- Compound gear in the third place of a toy's reduction train, between a pinion and the output wheel.
- Runs on a fixed 2 mm steel shaft, between two posts 11 mm apart. Datum: the shaft's axis and the first post's face.
- Driven by a pinion of 12 teeth, module 0.6, at 12.6 mm centre distance, which spans 6.25 to 12.95 mm.
- Drives a wheel of 26 teeth, module 0.7, at 12.95 mm, which spans 1.25 to 5.25 mm. When its clutch slips, this wheel lifts 1.5 mm away from the first post, still in mesh, and must be stopped there.
- Teeth: 20 degrees; the mating pinion is shifted by +0.3 module, the mating wheel by -0.3.
- A 6 mm spring surrounds the output shaft.
- Load: 0.11 N m at the output wheel; 163 rpm; greased.
- 100,000 a year.

The centre distances settle the teeth: 2 x 12.6 / 0.6 - 12 = 30 on the wheel and 2 x 12.95 / 0.7 - 26 = 11 on the pinion. Eleven teeth have thin roots, so the pinion is shifted out by 0.3 module and the wheel in by as much, to suit their mates.

At the clutch's limit the pinion's teeth carry 0.11 / 0.0091 = 12 N. Over the 4 mm of the output wheel that is about 12 / (4 x 0.7 x 0.3) = 14 N/mm2, easy for acetal, which also runs well on steel.

The pinion is 6.5 mm long, so the output wheel stays in mesh over its whole lift and then meets the face of the 30-tooth wheel. That wheel is 4 mm wide and passes the spring by 0.5 mm. The gear has 0.25 mm of end play at each post. Its bore opens from 2.1 to 2.3 mm, so that the core pin draws out.

The model, in CadQuery:

```python
"""Third gear. The shaft's axis is z; the step between wheel and pinion lies on z = 0, and the first post's face on z = -6.75."""

import math
import cadquery as cq

CLOSE_PLAY = 0.1
PIN_DRAFT = 0.55


def tan(degrees):
    return math.tan(math.radians(degrees))


def polar(radius, degrees):
    return radius * math.cos(math.radians(degrees)), radius * math.sin(math.radians(degrees))


STAGES = [(10, 42, 0.5), (10, 39, 0.5), (12, 30, 0.6), (11, 26, 0.7)]  # pinion, wheel and module, from the motor on: 97 to 1
SHIFT, ADDENDUM, BACKLASH = 0.3, 1, 0.1  # in modules
GEAR_SPANS = [(14.5, 11.5, 5.5), (11.25, 8.2, 1.5), (6, 2, -4.5)]  # places along the shafts of each compound gear's wheel face, step and pinion end; the third gear's first post has its face at -4.75
GEAR_SHAFT = 2


def running_bore(shaft, w0, w1, play):
    """A moulded bearing hole: closest to its shaft at w0, and opening toward w1 by the core pin's draft."""
    radius, long = (shaft + play) / 2, w0 - w1
    return cq.Workplane(obj=cq.Solid.makeCone(radius, radius + long * tan(PIN_DRAFT), long, cq.Vector(0, 0, w0), cq.Vector(0, 0, -1)))


def gear_outline(teeth, module, shift, turn):
    """Involute teeth of 20 degrees; one tooth points to turn."""
    pitch, angle = module * teeth / 2, math.radians(20)
    base, root, tip = pitch * math.cos(angle), pitch + module * (shift - 1.25), pitch + module * (shift + ADDENDUM)

    def half(r):
        reach = math.acos(min(base / r, 1))
        return math.degrees((math.pi / 2 + 2 * shift * math.tan(angle) - BACKLASH) / teeth + math.tan(angle) - angle - math.tan(reach) + reach)

    radii = (base, (base + tip) / 2, tip)
    outline = cq.Workplane("XY").moveTo(*polar(base, turn - half(base)))
    for k in range(teeth):
        at = turn + 360 * k / teeth
        up, down = ([polar(r, at + way * half(r)) for r in radii[::-way]] for way in (-1, 1))
        if k > 0:
            outline = outline.lineTo(*up[0])
        outline = (
            outline.threePointArc(up[1], up[2])
            .lineTo(*down[0])
            .threePointArc(down[1], down[2])
            .lineTo(*polar(root, at + half(root)))
            .lineTo(*polar(root, at + 360 / teeth - half(root)))
        )
    return outline.close()


def pinion_outline(stage):
    teeth, _, module = STAGES[stage]
    return gear_outline(teeth, module, SHIFT, 180 + 180 / teeth)


def wheel_outline(stage, turn=0):
    _, teeth, module = STAGES[stage]
    return gear_outline(teeth, module, -SHIFT, turn)


stage = 2

face, step, end = GEAR_SPANS[stage]
gear = (
    wheel_outline(stage).extrude(face - step)
    .union(pinion_outline(stage + 1).extrude(end - step))
    .cut(running_bore(GEAR_SHAFT, face - step, end - step, CLOSE_PLAY))
)

result = gear
```
